- Protects a load cell when a press ram pulls too hard: the cell's cup must land on this part after moving 0.02 mm, at about 2,000 N. Positions run forward from the seat in the cell's hub.
- Hub: M14 x 1 thread, 8.5 mm deep behind the seat; the seat's recess is 18.5 mm across.
- Cup: its ledge, a ring of 34 to 37 mm, lies at 2.5 and faces forward. Ahead of it the cup's bore is 37 mm.
- A 10 mm shaft turns through the middle. Its lock nut turns too, and ends at 9.4.
- Load: a jam pulls with 5,280 N. The cell's diaphragm keeps about 2,000 N, so some 3,280 N come here.
- The part is screwed in from the front, before the shaft is there.
- Greased, 10 to 35 °C. 300 a year.

The 0.02 mm gap decides the design. It is the difference between two steps: the flange's rear face lies 2.52 mm ahead of the boss's seat, against the cell's 2.5 mm. This part's step is ground; the rest is turned from C45 and blackened.

- **Flange, 36.5 mm:** it enters the 37 mm cup freely and reaches under the ledge.
- **Flange thickness, 5.9 mm:** it must not bend away from the ledge. At the boss the jam gives about 90 MPa (3,280 N on a lever of 8.6 mm, spread over the boss's 56 mm girth). Its front ends 1 mm short of the lock nut.
- **Boss, 18 mm:** it seats on the hub round the thread.
- **Thread, M14 x 1:** behind a 12.6 mm relief. The relief leaves 36.4 mm² round the bore, so the jam adds 3,280 / 36.4 = 90 MPa to the tightening load.
- **Bore, 10.6 mm:** 0.3 mm clear of the shaft.
- **Two 3 mm holes:** for a pin spanner.

The part in OpenSCAD (millimetres):

```openscad
// Pull stop, thread lock. A flanged hollow screw in the load cell's hub. When the ram pulls too hard, the cup's ledge lands on it and the load passes the diaphragm by.
// The origin is on the axis, in the flange's front face, and y runs rearward; the seat from which the brief counts forward is at y = 8.4.

$fn = 96;
eps = 0.01;

STROKE = 150;
REAR_OVERTRAVEL = 2;
FRONT_OVERTRAVEL = 4;
PILOT_L = 12;
SLEEVE_L = 85;
SLEEVE_Y = -PILOT_L;
FRONT_STOP_Y = SLEEVE_Y + SLEEVE_L;
FRONT_STOP_T = 5;
HOLDER_L = 59;
HOLDER_Y = FRONT_STOP_Y + FRONT_STOP_T + STROKE + FRONT_OVERTRAVEL;
NUT_FLANGE_T = 10;
NUT_FLANGE_Y = HOLDER_Y + HOLDER_L;
JOURNAL_D = 12;
SHAFT_D = 10;
REAR_STOP_Y = NUT_FLANGE_Y + NUT_FLANGE_T;
REAR_STOP_T = 8;
HOUSING_Y = REAR_STOP_Y + REAR_STOP_T + REAR_OVERTRAVEL;
HOUSING_L = 33;
HOUSING_NUT_L = 8;
SPANNER_PCD = 29;
SPANNER_HOLE = [3, 3.5];  // diameter, depth
THRUST_BEARING = [JOURNAL_D, 32, 10];
THRUST_BEARING_Y = HOUSING_Y + HOUSING_NUT_L;
SCREW_COLLAR_L = 6;
LOCK_COLLAR_Y = THRUST_BEARING_Y + 2 * THRUST_BEARING[2];
LOCK_NUT_Y = LOCK_COLLAR_Y + SCREW_COLLAR_L;
LOCK_NUT_L = 8;
CELL_Y = HOUSING_Y + HOUSING_L;
CELL_RIM_L = 19;
CELL_WEB = 1.1;
CELL_CHAMFER = 0.7;
CELL_MOUTH = 37;
CELL_FLOOR = CELL_RIM_L - CELL_WEB;
CELL_LEDGE = CELL_FLOOR - 2;
CELL_SEAT = CELL_FLOOR + 0.5;
PULL_GAP = 0.02;  // the cup's ledge lands on the pull stop at 2 kN
PULL_Y = LOCK_NUT_Y + LOCK_NUT_L + 1;
PULL_PLAY = 0.5;
PULL_BOSS_D = 18;
PULL_BORE = SHAFT_D + 0.6;
PULL_THREAD = 14;
PULL_THREAD_L = 7;
PULL_RELIEF_D = 12.6;
PULL_RELIEF_L = 1.5;
PULL_FACE = CELL_Y + CELL_LEDGE - PULL_GAP - PULL_Y;
PULL_SEAT = CELL_Y + CELL_SEAT - PULL_Y;

end = PULL_SEAT + PULL_THREAD_L;
edge = 0.3;

// Half section of the turned piece: radius, place along the axis. Every outer corner is chamfered.
module section() {
    flange = (CELL_MOUTH - PULL_PLAY) / 2;
    boss = PULL_BOSS_D / 2;
    relief = PULL_RELIEF_D / 2;
    relief_end = PULL_SEAT + PULL_RELIEF_L;
    thread = PULL_THREAD / 2;
    bore = PULL_BORE / 2;

    polygon([
        [bore + edge, 0],
        [flange - edge, 0], [flange, edge],
        [flange, PULL_FACE - edge], [flange - edge, PULL_FACE],
        [boss, PULL_FACE],
        [boss, PULL_SEAT - edge], [boss - edge, PULL_SEAT],
        [relief, PULL_SEAT],
        [relief, relief_end],
        [thread - edge, relief_end], [thread, relief_end + edge],
        [thread, end - CELL_CHAMFER], [thread - CELL_CHAMFER, end],
        [bore + edge, end], [bore, end - edge],
        [bore, edge]
    ]);
}

// What a drill takes out below z = 0, with its point.
module hole(d, depth) {
    rotate_extrude()
        polygon([[0, eps], [d / 2, eps], [d / 2, -depth], [0, -depth - 0.3 * d]]);
}

difference() {
    rotate([-90, 0, 0])
        rotate_extrude()
            section();

    for (side = [-1, 1])
        translate([0, 0, side * SPANNER_PCD / 2])
            rotate([90, 0, 0])
                hole(SPANNER_HOLE[0], SPANNER_HOLE[1]);
}
```
